A 4 kW motor's rotor turns on this shaft at 1,450 rpm, in oil spray. Stations are measured from the middle of the rotor's iron core.

- Core: 40 mm bore, from −70 to 70, pressed on. It must stop at 70.
- Rear bearing: 30 × 62 × 16, from −123 to −107.
- Front bearing: 35 × 72 × 17, from 142 to 159. It locates the rotor both ways.
- Pinion: its shoulder rests on the shaft's end at 164. Behind the shoulder it has a shank 20.035 mm across and 56 mm long, then a knurled tail 16.1 mm across and 20 mm long, both pressed in.
- The teeth push sideways with 1.75 kN at station 180, and 2.2 times that at a start. Torque is 26.3 N m, 58 at a start.
- The core's outside is ground true to the bearings, with a gap of 0.35 mm round it.

Make 1,500 a year.

The small gap makes true running the first concern. The shaft has a 60° centre in its tail and a chamfered bore at its nose, and all three seats are ground between centres. C45 is strong enough: at the undercut behind the front bearing the bending moment is about 50 N m, and the bored 34.2 mm section sees 14 MPa, or 32 MPa at a start.

A 43 mm collar stops the core at 70 and the front bearing at 142; a circlip groove holds that bearing from the other side. Behind the core the shaft drops to 37 mm, so it slides into the core freely before the 40.04 mm seat grips.

The nose is bored 20 mm for the shank and 16 mm for the tail, each with 2 mm of end play so that the pinion seats on its shoulder. A 3 mm cross hole at the bottom lets out the trapped air during pressing.

The part in build123d (millimetres):

```python
"""Rotor shaft."""

import math
from build123d import *

face_length = 600
gear_pad_depth = 44
bearing_press = 0.015  # on an inner ring that turns under its load
centre_depth = 3.5
undercut_width, undercut_depth, undercut_fillet, undercut_ramp = 3, 0.4, 0.6, 15  # for the grinding wheel, at each shoulder of a seat
ring_width = 32
output_neck_length = 2
wheel_width = 22
wheel_hub_length = 10
roller_bearing = (30, 62, 20)
rotor_pinion_width = 26
pinion_neck_length = 3
pinion_shank_d = 20
pinion_shank_length = 56
pinion_end_play = 2
pinion_vent_d = 3
pinion_tail_d = 16
pinion_tail_length = 20
pinion_length = pinion_shank_length + pinion_tail_length
nose_press = 0.01  # k6 under the rotor's bearing, which has C4 clearance: the shank grips right up to its shoulder, and swells this seat by 0.014 more
rotor_clip = (1.5, 33, 1.6, 5.6, 3.9, 2.5, 5)
tail_clip = (1.5, 28.6, 1.6, 5, 3.5, 2, 4.2)
clip_edge = 7
casing_length = 250
stack_length = 140
rotor_bore, rotor_collar_d, rotor_tail_d, rotor_press = 40, 43, 37, 0.04
rotor_front_bearing, rotor_rear_bearing = (35, 72, 17), (30, 62, 16)  # 6207 locates the rotor; 6206 slides in its seat as the rotor grows
rear_boss_length = 25
face_z = face_length / 2
casing_z = casing_length / 2
ring_z = face_z - gear_pad_depth - ring_width
output_pinion_z = ring_z - 1
roller_bearing_z = output_pinion_z - output_neck_length - roller_bearing[2]
wheel_z = roller_bearing_z - wheel_hub_length - wheel_width
rotor_pinion_z = wheel_z - (rotor_pinion_width - wheel_width) / 2
rotor_nose_z = rotor_pinion_z - pinion_neck_length
rotor_front_z = rotor_nose_z - 5 - rotor_front_bearing[2]
rotor_rear_z = -(casing_z - rear_boss_length + clip_edge)


def tan(degrees):
    return math.tan(math.radians(degrees))


def polar(radius, degrees, z=0):
    return Vector(radius * math.cos(math.radians(degrees)), radius * math.sin(math.radians(degrees)), z)


def radial(radius, degrees, z=0):
    """A place on a cylinder, with z pointing outward and x along the shaft."""
    return Location(Plane(polar(radius, degrees, z), x_dir=(0, 0, 1), z_dir=polar(1, degrees)))


def outline(*corners, plane=Plane.XY):
    """A sketch through corners (u, v), or (u, v, radius) where one is rounded."""
    with BuildSketch(plane) as sketch:
        with BuildLine():
            Polyline(*[c[:2] for c in corners], close=True)
        make_face()
        for u, v, *radius in corners:
            if radius:
                fillet(sketch.vertices().sort_by_distance((u, v, 0))[0], radius[0])
    return sketch.sketch


def half_section(*corners):
    """Half the section of a round piece, through corners (r, z)."""
    return outline(*corners, plane=Plane.XZ)


def drilled(d, depth, thread=0, thread_depth=0, point=118):
    """The room of a blind hole below z = 0, with the drill's point and, if tapped, the thread at its major diameter."""
    mouth = [(thread / 2, 0), (thread / 2, -thread_depth), (d / 2, -thread_depth)] if thread else [(d / 2, 0)]
    with BuildPart() as room:
        revolve(half_section((0, 0), *mouth, (d / 2, -depth), (0, -depth - d / 2 / tan(point / 2))), Axis.Z)
    return room.part


def centre_hole(z, inward):
    """Corners of a 60 degree centre hole in the end face at z, from its point to its mouth."""
    return [(0, z + inward * centre_depth), (centre_depth * tan(30), z)]


def undercut(radius, z, way):
    """Corners from a seat of that radius, which lies on that side of z, to its shoulder at z."""
    floor = radius - undercut_depth
    return [(radius, z + way * undercut_width), (floor, z + way * (undercut_width - undercut_depth / tan(undercut_ramp))), (floor, z, undercut_fillet)]


tail_clip_z = rotor_rear_z - rotor_rear_bearing[2]
rotor_foot = tail_clip_z - 5
rotor_seats = [  # diameter, free end, shoulder
    (rotor_rear_bearing[0] + bearing_press, rotor_foot, rotor_rear_z),
    (rotor_bore + rotor_press, -stack_length / 2, stack_length / 2),
    (rotor_front_bearing[0] + nose_press, rotor_nose_z, rotor_front_z),
]
rotor_clip_z = rotor_front_z + rotor_front_bearing[2]

(rear, core, front), stack = [d / 2 for d, _, _ in rotor_seats], stack_length / 2
collar, tail, bore, groove, tail_groove = rotor_collar_d / 2, rotor_tail_d / 2, pinion_shank_d / 2, rotor_clip[1] / 2, tail_clip[1] / 2
with BuildPart() as shaft:
    revolve(half_section(
        *centre_hole(rotor_foot, 1), (rear - 0.5, rotor_foot), (rear, rotor_foot + 1),
        (rear, tail_clip_z - tail_clip[2]), (tail_groove, tail_clip_z - tail_clip[2]), (tail_groove, tail_clip_z), (rear, tail_clip_z),
        *undercut(rear, rotor_rear_z, -1), (tail, rotor_rear_z), (tail, -stack - 6), (core, -stack),
        *undercut(core, stack, -1), (collar, stack), (collar, rotor_front_z), *reversed(undercut(front, rotor_front_z, 1)),
        (front, rotor_clip_z), (groove, rotor_clip_z), (groove, rotor_clip_z + rotor_clip[2]), (front, rotor_clip_z + rotor_clip[2]),
        (front, rotor_nose_z - 1), (front - 0.5, rotor_nose_z), (bore + 0.5, rotor_nose_z), (0, rotor_nose_z - bore - 0.5),
    ), Axis.Z)
    with Locations((0, 0, rotor_nose_z)):
        for d, depth in ((pinion_shank_d, pinion_shank_length), (pinion_tail_d, pinion_length)):
            add(drilled(d, depth + pinion_end_play, point=140), mode=Mode.SUBTRACT)
    with Locations(radial(0, 0, rotor_nose_z - pinion_length)):  # lets out the air under the pinion
        Cylinder(pinion_vent_d / 2, 2 * rotor_collar_d, mode=Mode.SUBTRACT)

result = shaft.part
```
